A 1 kW converter board in a battery module sheds about 65 W through its back into rising air at up to 45 °C. Design what cools it; 2,400 a year. Datum: x from the module's middle, y back from its front cover, z up from its lower edge.

- The board's back lies at y 24.6, from z 4 to 296. A bonding sheet 1 thick covers x -67 to 79.
- Beside that sheet, connector legs at 650 V reach y 25.8 at x 84. More connectors sit near x -83.
- Two M4 screws hold the board, at x 36, z 194 and x 72, z 32. They must not bend it.
- Steel tabs 183 apart embrace the part. M4 screws enter through them from both sides at y 44, z 130 and 272.
- The cell tray begins at y 72. Nothing may rise above z 300.

The air rises, so the fins stand upright and the section is constant along z. That makes it an extrusion in 6063, and 2,400 a year pay for the die. It is sawn to 292.

Fourteen fins, 2 thick at a pitch of 12, reach back to y 66. Their sides give 14 x 2 x 34.4 x 292 = 0.28 m². At an assumed 8 W/m²K, 65 W raises them 29 K above the air, which is to be tested.

The base is 6 thick. Beside the bonding sheet it steps back 5, so the live legs keep 4.4 to the metal. Under each board screw stands a boss 1 high, level with the sheet, so tightening doesn't bend the board. The bosses are what milling leaves of two extruded ribs. Both screws fall between fins. The outer walls are 7 thick and tapped M4 for the tabs.

The model, in build123d:

```python
"""Heat sink."""

from build123d import *

COVER_W = 190
COVER_T = 1.5
BOARD_T = 1.6
BOARD_Y = 23
BOARD_SCREWS = [(36, 194), (72, 32)]  # between fins: one amid the bridges; the other earths the case and backs the power plug
PAD_X, PAD_W, PAD_T = 6, 146, 1  # a laminate that is cured in a press, and bonds the board to the sink all over
BOSS_W, BOSS_H = 8, PAD_T  # so the screws don't bend the board
SINK_Y = BOARD_Y + BOARD_T + BOSS_H
SINK_LOW, SINK_HIGH, SINK_BACK, SINK_BASE, SINK_WALL, FIN_T, FIN_PITCH, FINS = 0, 292, 66, 6, 7, 2, 12, 14
SINK_REBATE = 5  # on both sides of the pad, behind the sockets' legs and pegs
TRAY_T = 2
TRAY_W = COVER_W - 2 * COVER_T
SINK_W = TRAY_W - 2 * TRAY_T
CASE_SCREW_Y = 44
TAB_ZS = (130, 272)
CUT = Mode.SUBTRACT


def level(z):
    """Sketch plane in x and y; it extrudes upward."""
    return Plane.XY.offset(z)


def facing(y):
    """Sketch plane in x and z; it extrudes toward the front."""
    return Plane.XZ.offset(-y)


def flank(x):
    """Sketch plane in y and z; it extrudes to the right."""
    return Plane.YZ.offset(x)


def span(size, middle=0):
    return middle - size / 2, middle + size / 2


def row(count, pitch, middle=0):
    return [middle + pitch * (k - (count - 1) / 2) for k in range(count)]


def grid(us, vs):
    return [(u, v) for u in us for v in vs]


def rounds(plane, points, d, depth, mode=Mode.ADD):
    with BuildSketch(plane) as circles:
        with Locations(*points):
            Circle(d / 2)
    extrude(circles.sketch, depth, dir=plane.z_dir, mode=mode)


def holes(plane, points, d, depth):
    rounds(plane, points, d, depth, CUT)


def pads(plane, points, w, h, depth, r=0, mode=Mode.ADD):
    with BuildSketch(plane) as outlines:
        with Locations(*points):
            RectangleRounded(w, h, r) if r else Rectangle(w, h)
    extrude(outlines.sketch, depth, dir=plane.z_dir, mode=mode)


CASE_SCREWS = grid([CASE_SCREW_Y], TAB_ZS)

height, depth, middle = SINK_HIGH - SINK_LOW, SINK_BACK - SINK_Y, (SINK_Y + SINK_BACK) / 2
left, right = span(PAD_W, PAD_X)
with BuildPart() as sink:
    with BuildSketch(level(SINK_LOW)):
        with Locations((0, SINK_Y + SINK_BASE / 2)):
            Rectangle(SINK_W, SINK_BASE)
        with Locations(*grid(span(SINK_W - SINK_WALL), [middle])):
            Rectangle(SINK_WALL, depth)
        with Locations(*grid(row(FINS, FIN_PITCH), [middle])):
            Rectangle(FIN_T, depth)
        for start, stop in ((-SINK_W / 2, left), (right, SINK_W / 2)):  # beside the pad the base steps back
            with Locations((start, SINK_Y)):
                Rectangle(stop - start, SINK_REBATE + SINK_BASE, align=Align.MIN)
                Rectangle(stop - start, SINK_REBATE, align=Align.MIN, mode=CUT)
    extrude(amount=height)
    for side in (-1, 1):
        holes(flank(side * SINK_W / 2), CASE_SCREWS, 4, -side * SINK_WALL)  # M4
    pads(facing(SINK_Y), BOARD_SCREWS, BOSS_W, BOSS_W, BOSS_H)
    holes(facing(SINK_Y - BOSS_H), BOARD_SCREWS, 4, -BOSS_H - SINK_BASE)  # M4

result = sink.part
```
